The knob of a gas valve works through this shaft: pushed, then turned. Distances are from the inner face of the front panel, with the knob released.

- Bearing: 8.1 mm bore, from 9 mm in front to 4.3 mm behind.
- Knob: pressed on from 12.5 to 24 mm in front; 7.6 mm socket with a flat 2.5 mm from the axis.
- Lock: a 2.5 x 10 mm cross pin, 2.75 mm behind.
- Igniter plate: 1.5 mm thick, slot 5.1 x 8.8 mm, sprung against a shoulder 5.5 mm behind. It can tilt, and stops the turn.
- Valve plug: slot 5.3 mm wide, from 16 to 22.8 mm behind. It must be engaged at all times, and the shaft may lie 0.3 mm off its axis.
- Pilot pin: 2.5 mm in diameter, on the plug's axis, its sprung tip 20.7 mm behind. The shaft's end presses it in by 1.3 mm at full push, to open the pilot gas, and must be clear of it while the burner runs, with the knob 1.8 mm in.
- Pin and slots lie 28° from the plane of the knob flat.
- Travel 3.5 mm, push 20 N, forced twist 2.5 N m.
- 200,000 a year.

The shaft slides and turns in a plain metal bore and is all turning and milling, so free-cutting brass bar suits it.

It is 8 mm in diameter and 42.5 mm long. The knob end is turned to 7.6 mm and knurled to bite in the socket, with a milled flat to drive it.

Behind the bearing, two flats leave a blade 4.9 mm thick, from 5.5 to 18.5 mm. Where the flats begin, the shoulders carry the igniter plate. The blade enters the plug's slot by 2.5 mm at rest and stops 0.8 mm short of its floor when pushed. It has 0.2 mm of play to each side there. With about 0.15 mm of rock from the bearing's clearance, that takes up the 0.3 mm, so an off-axis shaft does not lever the plug. The blade's end meets the pilot pin after 2.2 mm of push, and is 0.4 mm clear of it while the burner runs, so the blade must not be made longer to fill the slot.

A 2.5 N m twist against the igniter plate gives about 60 MPa in the blade, which half-hard brass carries easily. The cross hole is reamed to 2.48 mm, so the pin holds by its press fit.

The model, in FreeCAD:

```python
"""Stem."""

import FreeCAD as App
import Part
from FreeCAD import Vector

STEM_D, STEM_FLAT, STEM_TIP, BLADE_T, BLADE_END = 8, 2.5, 24, 4.9, 18.5
KNURL_D = 7.6  # knurling raises the knob end to 8, which bites into the knob; drawn as turned
PUSH = 3.5
BOSS_H = 9
FLAT_FROM = BOSS_H + PUSH
WING_D = 2.5
WING_AT = 1.5
PADDLE_AT = 5.5
TOOTH_OFF = 28

STEM_PROFILE = [
    (KNURL_D / 2 - 0.7, STEM_TIP),
    (KNURL_D / 2, STEM_TIP - 0.7),
    (KNURL_D / 2, FLAT_FROM),
    (STEM_D / 2, FLAT_FROM - 0.5),
    (STEM_D / 2, -BLADE_END),
]

Z_AXIS = Vector(0, 0, 1)

points = [(0, STEM_TIP), *STEM_PROFILE, (0, -BLADE_END), (0, STEM_TIP)]
profile = Part.makePolygon([Vector(r, 0, z) for r, z in points])
stem = Part.Face(profile).revolve(Vector(0, 0, 0), Z_AXIS, 360)

flat = Part.makeBox(10, 5 - STEM_FLAT, STEM_TIP - FLAT_FROM, Vector(-5, STEM_FLAT, FLAT_FROM))

paddle_sides = [
    Part.makeBox(
        STEM_D + 1, 4, BLADE_END,
        Vector(-(STEM_D + 1) / 2, s * (BLADE_T / 2 + 2) - 2, -PADDLE_AT - BLADE_END),
    ).rotated(Vector(0, 0, 0), Z_AXIS, TOOTH_OFF)
    for s in (-1, 1)
]

# reamed for the cross pin
wing_hole = Part.makeCylinder(
    (WING_D - 0.02) / 2, 2 * STEM_D,
    Vector(-STEM_D, 0, -WING_AT - WING_D / 2), Vector(1, 0, 0),
).rotated(Vector(0, 0, 0), Z_AXIS, TOOTH_OFF)

result = stem.cut([flat, *paddle_sides, wing_hole])
Part.show(result)
```
